On the trolley of a gantry robot, an energy chain stands upright on its fixed end, bends over at the top and comes down to a mast that rises and falls. The standing run must not topple when the trolley brakes.

Heights are from the deck's top:
- The chain is 225 mm wide and 60 mm deep. Its end bracket has six M6 threads in two columns 170 mm apart, at 152, 182 and 212 mm.
- Depending on the mast, the top of the standing run lies between about 320 and 1,730 mm. The chain always bends toward the mast.
- Cables enter the chain from below, from the mast's side.
- The deck is 20 mm plate, 270 mm wide here. Welding is allowed.
- Side load is up to 100 N.
- Cement dust. Six a year.

The chain has to lean on something on three sides and leave freely on the fourth. That is a plain channel, open toward the mast, folded from 4 mm mild steel with two bends. Inside it is 234 mm wide, so the chain has 4.5 mm of play at each side. The flanges are 66 mm deep inside, a little more than the chain.

It is 685 mm high. With the mast low, the chain bends over inside the channel and comes out through the open side. With the mast high, about a metre of chain stands free above it, which I accept for a light chain instead of a tall post that would sway.

Six 6.6 mm holes in the back take the bracket's screws from behind. The space below the bracket stays empty for the cables. The foot is welded to the deck, and the edges are broken where chain and cables rub.

CAD program (build123d, mm):

```python
"""Chain guide."""

from collections import namedtuple
from functools import cache
from math import atan2, degrees
from build123d import *

Flat = namedtuple("Flat", "w h")
Fold = namedtuple("Fold", "line t r")  # the middle line of a bent sheet's section, its thickness and inside radius
EDGE_BREAK = 0.3
RAIL_PAD = Flat(40, 10)
RAIL_BED_T = 3
FITTING_T = 5
RAIL_SEAT = RAIL_PAD.h + RAIL_BED_T
GUIDE_H = 45
CARRIAGE_H = 300
CARRIAGE_Z = 3545
CARRIAGE_TOP = CARRIAGE_Z + CARRIAGE_H
Z_CHAIN_ENDS = (4110, 3720)
GUIDE_BOLTS = [(z, x) for z in (-30, 0, 30) for x in (-85, 85)]
DECK_Z, DECK_T = CARRIAGE_TOP + RAIL_SEAT + GUIDE_H + FITTING_T, 20
DECK_TOP = DECK_Z + DECK_T
GUIDE, GUIDE_L = Fold([(-119, 70), (-119, 2), (119, 2), (119, 70)], 4, 4), 685
Z = Vector(0, 0, 1)
CUT, CENTRE = Mode.SUBTRACT, [(0, 0)]


def disc(d, z0, z1, points=CENTRE, plane=Plane.XY, mode=Mode.ADD):
    with Locations(*[plane.location * Pos(x, y, (z0 + z1) / 2) for x, y in points]):
        Cylinder(d / 2, abs(z1 - z0), mode=mode)


def holes(d, z0, z1, points=CENTRE, plane=Plane.XY):
    disc(d, z0, z1, points, plane, CUT)


def break_edges(cut_edges, size):
    """A size of 0 leaves the piece as it comes off the laser or saw."""
    if size:
        chamfer(cut_edges, size)


def sheet_rims(t):
    """Where the cut faces of bent sheet meet its two sides."""
    across = lambda edge: abs(edge.length - t) < 0.001
    return [edge for face in faces() if any(map(across, face.edges())) for edge in face.edges() if not across(edge)]


def folded(fold, z0, z1):
    """Bent sheet with its bend lines along Z."""
    with BuildSketch(Plane.XY.offset(z0), mode=Mode.PRIVATE) as sketch:
        with BuildLine():
            FilletPolyline(*fold.line, radius=fold.r + fold.t / 2)
            offset(amount=fold.t / 2)
        make_face()
        for end, before in (fold.line[:2], fold.line[:-3:-1]):
            with Locations(Location(end, degrees(atan2(end[1] - before[1], end[0] - before[0])))):
                Rectangle(fold.t, 2 * fold.t, align=(Align.MIN, Align.CENTER), mode=CUT)
    extrude(sketch.sketch, z1 - z0, dir=Z)


@cache
def make_chain_guide(edge_break=EDGE_BREAK):
    with BuildPart() as p:
        folded(GUIDE, 0, GUIDE_L)
        break_edges(sheet_rims(GUIDE.t), edge_break)
        holes(6.6, -GUIDE.t, 0, [(x, Z_CHAIN_ENDS[0] - DECK_TOP + z) for z, x in GUIDE_BOLTS], Plane.XZ)
    return p.part


result = make_chain_guide()
```
